Three joystick levers stand 32.5 mm apart in the control panel of a toy, and this piece closes their pivots from behind. Taking the panel's rear face and the middle lever as datum, the 3 mm trunnions lie 5 mm deep, in half saddles 5 to 6.6 mm either side of each lever. The outer two levers are turned 90° to the middle one. A hard push loads each trunnion with 55 N along the panel.

Under each lever an 8 mm plunger with a 7 N spring slides square to the panel. A circuit board, 18.2 mm deep, backs the springs and carries switches 12.8 by 5.8 mm in plan, ±8.6 mm across and 4.3 mm along each pivot, toward the player at the middle lever and to the right at the outer two. The board's screws stand on the levers' line, at ±16.25 and ±45.5 mm. The panel has screw bosses ending 8 mm deep, at ±16.25 and ±9.5 mm. The 2 mm housing wall lies between panel and bracket, with an opening 94 by 27.6 mm. It is cut upright through the sloping wall, so on the inside its edges lie 14.5 mm below and 13.1 mm above the levers' line. Yearly need: 100,000.

One ABS moulding serves all three levers, so their pivots, plungers and switches keep their places to each other. It is a plate of 99 by 33.2 mm and 1.6 mm thick, lying on the circuit board. Two long ribs rise from it to the housing wall beside the opening, for the screws to clamp the wall between panel and bracket. If the screw wells met the panel's bosses, and the lower saddles the upper ones, just as the ribs meet the wall, ribs only 0.1 mm short would leave the wall loose. So the wells end 8.3 mm deep, 0.3 mm short of the bosses, and the lower saddles end 5.15 mm deep. Their gap of 0.15 mm leaves such ribs 0.05 mm to spare. It is less than the trunnions' play of 0.2 mm, so the saddles still meet before they pinch a trunnion.

Short ribs carry the lower halves of the saddles, bored to 3.2 mm. With the saddles split at the trunnions' axis, levers are simply laid in.

Each plunger runs in a round guide with the same half-degree taper as the plunger, which leaves about 0.17 mm of play over its length at rest. The guides are open at the back: plunger and spring go in last, and the board shuts them in. Slots let the switches through.

Screw wells sink the heads clear of the board, and four more bosses hold the board itself. Everything draws straight out of the mould.

CAD program (FreeCAD, mm):

```python
"""Lever bracket; z = 0 is the panel's rear face, with the player on +z. y runs up the panel, and the middle lever stands at x = 59."""

import FreeCAD as App
import Part
from FreeCAD import Vector
from math import radians, tan

WALL = 2
THIN = 1.6
FINE = 0.5  # draft on ribs, bosses and bores
PIN_DRAFT = 0.6
PLAY = 0.2
PILOT_D, PILOT_L = 2.1, 7.5
CLEAR_D = 2.8
BOSS_D = 5.4
HEAD_ROOM_D = 5.4
CUP_D = 8.4
LEVER_PITCH = 32.5
MIDDLE_LEVER_X = 59
LEVERS = [(MIDDLE_LEVER_X - LEVER_PITCH, 90), (MIDDLE_LEVER_X, 0), (MIDDLE_LEVER_X + LEVER_PITCH, 90)]  # place and turn
LEVER_PIVOT = -5
TRUNNION_D = 3
SADDLE_Y = 5
LEVER_SWITCH_X, LEVER_SWITCH_Y = 8.6, -4.3
PLUNGER_D = 8
PLUNGER_GUIDE_Z = -9.9
LEVER_BOARD_Z = -18.2  # a lever at its stop presses its switch 0.4 past the switching point
BRACKET_LEFT, BRACKET_RIGHT, BRACKET_Y = 9.5, 108.5, 16.6
BRACKET_CUP_Z = -8  # end of the panel's bosses
CUP_GAP, SADDLE_GAP = 0.3, 0.15  # wells and saddles stop short of the panel's, so that the ribs clamp the wall
BRACKET_CUPS = [(MIDDLE_LEVER_X + s * LEVER_PITCH / 2, t * 9.5) for s in (-1, 1) for t in (-1, 1)]
LEVER_BOARD_SCREWS = [(MIDDLE_LEVER_X + x, 0) for x in (-45.5, -LEVER_PITCH / 2, LEVER_PITCH / 2, 45.5)]
SWITCH_L = 12.8  # case length
SWITCH_T = 5.8  # case thickness
SIDES = (-1, 1)


def lean(height, draft):
    return abs(height) * tan(radians(draft))


def pad(x0, x1, y0, y1, z0, z1):
    """A block or pocket."""
    return Part.makeBox(x1 - x0, y1 - y0, z1 - z0, Vector(x0, y0, z0))


def rib(x0, x1, y0, y1, root, tip):
    """A drafted rib with its outline at the tip."""
    more = lean(tip - root, FINE)
    y0, y1 = min(y0, y1), max(y0, y1)
    # the wedge narrows along y, so it is drawn lying down and then stood up
    wedge = Part.makeWedge(x0 - more, root, -y1 - more, -y1, x0, x1 + more, tip, -y0 + more, -y0, x1)
    return wedge.rotated(Vector(0, 0, 0), Vector(1, 0, 0), 90)


def bosses(points, root, tip, d=BOSS_D):
    """Drafted round bosses or bores, d across at the tip."""
    return [Part.makeCone(d / 2 + lean(tip - root, FINE), d / 2, tip - root, Vector(x, y, root)) for x, y in points]


def pilots(points, mouth, floor, d=PILOT_D):
    """Cored holes with a lead-in."""
    r = d / 2 + lean(3, PIN_DRAFT)
    holes = []
    for x, y in points:
        holes.append(Part.makeCone(r + 0.3, r, 0.3, Vector(x, y, mouth)))
        holes.append(Part.makeCone(r, r - lean(floor - mouth, PIN_DRAFT), floor - mouth - 0.3, Vector(x, y, mouth + 0.3)))
    return holes


def at_levers(shapes):
    return [shape.rotated(Vector(0, 0, 0), Vector(0, 0, 1), turn).translated(Vector(x, 0, 0)) for x, turn in LEVERS for shape in shapes]


floor = LEVER_BOARD_Z + THIN
plate = pad(BRACKET_LEFT, BRACKET_RIGHT, -BRACKET_Y, BRACKET_Y, LEVER_BOARD_Z, floor)
plate = plate.makeFillet(1, [e for e in plate.Edges if e.BoundBox.ZLength > THIN / 2])
solids = []
holes = []
for s in SIDES:
    solids.append(rib(BRACKET_LEFT + 1.5, BRACKET_RIGHT - 1.5, s * (BRACKET_Y - 1.8), s * (BRACKET_Y - 0.2), floor, -WALL))

lever_solids = bosses([(0, 0)], floor, PLUNGER_GUIDE_Z, PLUNGER_D + 2.8)
lever_holes = []
for s in SIDES:
    lever_solids.append(rib(-3.5, 3.5, s * SADDLE_Y, s * (SADDLE_Y + THIN), floor, LEVER_PIVOT - SADDLE_GAP))
    lever_holes.append(pad(s * LEVER_SWITCH_X - SWITCH_T / 2 - 0.15, s * LEVER_SWITCH_X + SWITCH_T / 2 + 0.15, LEVER_SWITCH_Y - SWITCH_L / 2 - PLAY, LEVER_SWITCH_Y + SWITCH_L / 2 + PLAY, LEVER_BOARD_Z, floor))
lever_holes.append(Part.makeCylinder((TRUNNION_D + PLAY) / 2, 20, Vector(0, -10, LEVER_PIVOT), Vector(0, 1, 0)))
guide_r, guide_l = (PLUNGER_D + PLAY) / 2, PLUNGER_GUIDE_Z - LEVER_BOARD_Z
lever_holes.append(Part.makeCone(guide_r, guide_r - lean(guide_l, FINE), guide_l, Vector(0, 0, LEVER_BOARD_Z)))  # plunger and spring go in from behind, and the board shuts them in
solids += at_levers(lever_solids)
holes += at_levers(lever_holes)

# screw wells, open at the mouth; the head bears a wall short of the end
cup_end = BRACKET_CUP_Z - CUP_GAP
seat = cup_end - THIN
solids += bosses(BRACKET_CUPS, LEVER_BOARD_Z, cup_end, CUP_D)
holes += bosses(BRACKET_CUPS, LEVER_BOARD_Z, seat, HEAD_ROOM_D)
holes += [Part.makeCylinder(CLEAR_D / 2, cup_end - seat, Vector(x, y, seat)) for x, y in BRACKET_CUPS]

solids += bosses(LEVER_BOARD_SCREWS, floor, LEVER_BOARD_Z + PILOT_L)
holes += pilots(LEVER_BOARD_SCREWS, LEVER_BOARD_Z, LEVER_BOARD_Z + PILOT_L)

bracket = plate.multiFuse(solids).removeSplitter()
result = bracket.cut(holes).removeSplitter()
Part.show(result)
```
